Four flaps trim the beam of an outdoor stage lamp. They all hinge on this frame, which is the axle for each of them. Datum: the beam axis, and the plane of the four hinge axes.

Requirements:
- Hinge axes: a square, each axis 90 mm from the beam axis.
- Spring sleeves grip the axle, two on each side, 13 mm wide and centred 61 mm from mid-side. They need a round surface of 5.14 mm diameter over its coating of 0.07 mm.
- Support: a steel collar with a flat lip 182 mm across, its front face 2.5 mm behind the datum plane. The frame is held to it at the four mid-sides, over 20 mm each.
- The axle must not turn when a flap is swung with up to 0.6 N m.
- A flap's tip may be pushed with 10 N.
- Rain; 2,000 a year.

Bending one length of rod gives all four axles in one piece, with one joint. I use 5 mm bright-drawn S235 rod: it welds well, and 0.07 mm of powder all round brings it to the 5.14 mm that the sleeves need.

The square measures 180 mm between rod centres. Its corners are bent to 6 mm on the centre line, 3.5 mm inside, which is more than half the rod's diameter. Each side is then straight to 84 mm from its middle, while the sleeves end at 67.5 mm.

The ends meet in the middle of one side with a 0.4 mm gap. There the collar's lip lies behind them, so the weld that fixes this side also closes the rod. Four TIG welds keep it from turning. Coating follows welding, so that no bead burns the paint.

The part in CadQuery (millimetres):

```python
"""Frame. One length of rod, whose ends meet in the middle of the top side."""

import cadquery as cq

ROD_D = 5
FRAME = 180  # between rod centres
FRAME_BEND_R = 6
BUTT_GAP = 0.4  # the rod's ends meet over the collar's lip, where the top bead joins them from behind

half = FRAME / 2
straight = half - FRAME_BEND_R
path = (
    cq.Workplane("XY")
    .moveTo(BUTT_GAP / 2, half)
    .lineTo(straight, half)
    .tangentArcPoint((FRAME_BEND_R, -FRAME_BEND_R))
    .lineTo(half, -straight)
    .tangentArcPoint((-FRAME_BEND_R, -FRAME_BEND_R))
    .lineTo(-straight, -half)
    .tangentArcPoint((-FRAME_BEND_R, FRAME_BEND_R))
    .lineTo(-half, straight)
    .tangentArcPoint((FRAME_BEND_R, FRAME_BEND_R))
    .lineTo(-BUTT_GAP / 2, half)
    .wire()
)

result = (
    cq.Workplane("YZ", origin=(BUTT_GAP / 2, half, 0))
    .circle(ROD_D / 2)
    .sweep(path)
)
```
